We need a clear cover for the position lamp at the tip of each drone arm, 1,800 a year. It also holds the lamp board, which has no screws of its own.

Datum: the centre of the arm end's flat face, y up, z outward. That face is a ring, 27 mm inside and 35 outside, with a lug 16 mm wide reaching down to y = -27. It is the end of the clamp that grips the arm's tube, so a 1.5 mm slit runs from the bore down through ring and lug. The lug has two M3 threads at x = ±4.5, y = -22. The board is a 29.4 mm disc, 1.6 mm thick, with a key 6 mm wide that reaches 17 mm below the centre. It lies against the ring, and its white LEDs face outward.

The load is only vibration and the odd knock. Rain, spray mist and sunlight reach the cover.

Clear polycarbonate takes knocks and passes the light, and 1,800 a year pays for a small injection mould. The grade is UV-stabilised, as plain polycarbonate yellows and turns brittle in sunlight. The cup is 33 mm across and 15 long, with 2.5 mm walls and 2° draft inside and out so that it leaves the steel.

The board drops into a seat 1.8 mm deep with 0.2 mm play all round, where the wall thins to 1.6 mm. Closing the cap traps it against the ring with 0.2 mm to spare, so the screws never squeeze the board. A notch for the key sets its angle.

The cap does not keep water off the board: it meets the ring without a seal, and the clamp's slit opens the space behind. So the board's designer is asked for a conformal coating, about 0.05 mm thick on both faces, put on once the leads are soldered. Only the LEDs' lit faces, the key and the outer 2.5 mm of the rim are masked. The ring covers 1.2 mm of that rim, the board's play can add 0.2 and the cap's swing on its two screws 1.0, so the coating stays clear of the ring and the board still fits its seat; no copper may lie in the bare part. The coating must cure before the board goes into the cap, as its solvent can crack polycarbonate. The slit stays open as a drain.

A 3 mm tab, 17 mm wide, covers the lug and takes both screws. The mould is gated at the tab's end, away from the lit face. The outer edge is rounded 4 mm and the inner one 1.5, which keeps the wall even round the corner. The front carries a small raised eye and twelve ribs, 0.5 mm high.

CAD program (CadQuery, mm):

```python
"""Lamp cap. A clear cup that shuts the lamp board in against the clamp's end; y is up."""

import math
import cadquery as cq

CLEAR = {2.5: 2.7, 3: 3.4, 4: 4.5, 5: 5.5}
MOUNT_EAR_W = 16
MOUNT_EAR_Z = -27
MOUNT_SCREW_Z = -22
LAMP_D, LAMP_L, LAMP_WALL, LAMP_EDGE, LAMP_TAB_T, LAMP_SCREW_Y, LAMP_DRAFT = 33, 15, 2.5, 4, 3, 4.5, 2
LAMP_RIBS, LAMP_RIB_R, LAMP_RIB_L, LAMP_RIB_W, LAMP_RIB_H, LAMP_EYE_D = 12, 8.5, 6, 1.6, 0.5, 8
LAMP_BOARD_D = 29.4
LAMP_PLAY = 0.2
LAMP_SEAT = 1.8  # for a board whose rim and key are left uncoated
LAMP_KEY_W = 6
LAMP_KEY_R = 17


def tan(angle):
    return math.tan(math.radians(angle))


SIDES = (-1, 1)


def lamp_outline(play=0):
    """The lamp board with the key that clocks it; with play, its seat."""
    r, fillet = LAMP_BOARD_D / 2 + play, 1
    x, end = LAMP_KEY_W / 2 + play, -LAMP_KEY_R - play
    # where the fillets between rim and key leave the key, and where they meet the rim
    root = -math.sqrt((r + fillet) ** 2 - (x + fillet) ** 2)
    rim_x, rim_y = (x + fillet) * r / (r + fillet), root * r / (r + fillet)
    return (
        cq.Workplane("XY")
        .moveTo(x, end + fillet)
        .lineTo(x, root)
        .tangentArcPoint((rim_x, rim_y), relative=False)
        .threePointArc((0, r), (-rim_x, rim_y))
        .tangentArcPoint((-x, root), relative=False)
        .lineTo(-x, end + fillet)
        .tangentArcPoint((-x + fillet, end), relative=False)
        .lineTo(x - fillet, end)
        .tangentArcPoint((x, end + fillet), relative=False)
        .close()
    )


def lamp_room():
    inside, depth = LAMP_D / 2 - LAMP_WALL, LAMP_L - LAMP_WALL
    return (
        cq.Workplane(obj=cq.Solid.makeCone(inside, inside - depth * tan(LAMP_DRAFT), depth))
        .faces(">Z")
        .edges()
        .fillet(LAMP_EDGE - LAMP_WALL)
        .union(lamp_outline(LAMP_PLAY).extrude(LAMP_SEAT))
    )


# Moulded in clear, UV-stabilised polycarbonate
cap = (
    cq.Workplane(obj=cq.Solid.makeCone(LAMP_D / 2, LAMP_D / 2 - LAMP_L * tan(LAMP_DRAFT), LAMP_L))
    .faces(">Z")
    .edges()
    .fillet(LAMP_EDGE)
)

tab = (
    cq.Workplane("XY", origin=(0, MOUNT_EAR_Z / 2, 0))
    .placeSketch(cq.Sketch().rect(MOUNT_EAR_W + 1, -MOUNT_EAR_Z).vertices().fillet(LAMP_TAB_T))
    .extrude(LAMP_TAB_T, taper=LAMP_DRAFT)
)

eye = cq.Workplane(
    obj=cq.Solid.makeCone(LAMP_EYE_D / 2, LAMP_EYE_D / 2 - LAMP_RIB_H, LAMP_RIB_H, cq.Vector(0, 0, LAMP_L))
)
rib = (
    cq.Workplane("XY")
    .wedge(
        LAMP_RIB_L,
        LAMP_RIB_H,
        LAMP_RIB_W,
        LAMP_RIB_H,
        LAMP_RIB_H,
        LAMP_RIB_L - LAMP_RIB_H,
        LAMP_RIB_W - LAMP_RIB_H,
        centered=(True, False, True),
    )
    .rotate((0, 0, 0), (1, 0, 0), 90)
    .val()
)
ribs = (
    cq.Workplane("XY", origin=(0, 0, LAMP_L))
    .polarArray(LAMP_RIB_R, 0, 360, LAMP_RIBS)
    .eachpoint(lambda loc: rib.moved(loc))
)

screws = (
    cq.Workplane("XY")
    .pushPoints([(s * LAMP_SCREW_Y, MOUNT_SCREW_Z) for s in SIDES])
    .circle(CLEAR[3] / 2)
    .extrude(LAMP_TAB_T)
)

cap = cap.union(tab).union(eye).union(ribs).cut(lamp_room()).cut(screws)

result = cq.Workplane(obj=cap.val().fix())
```
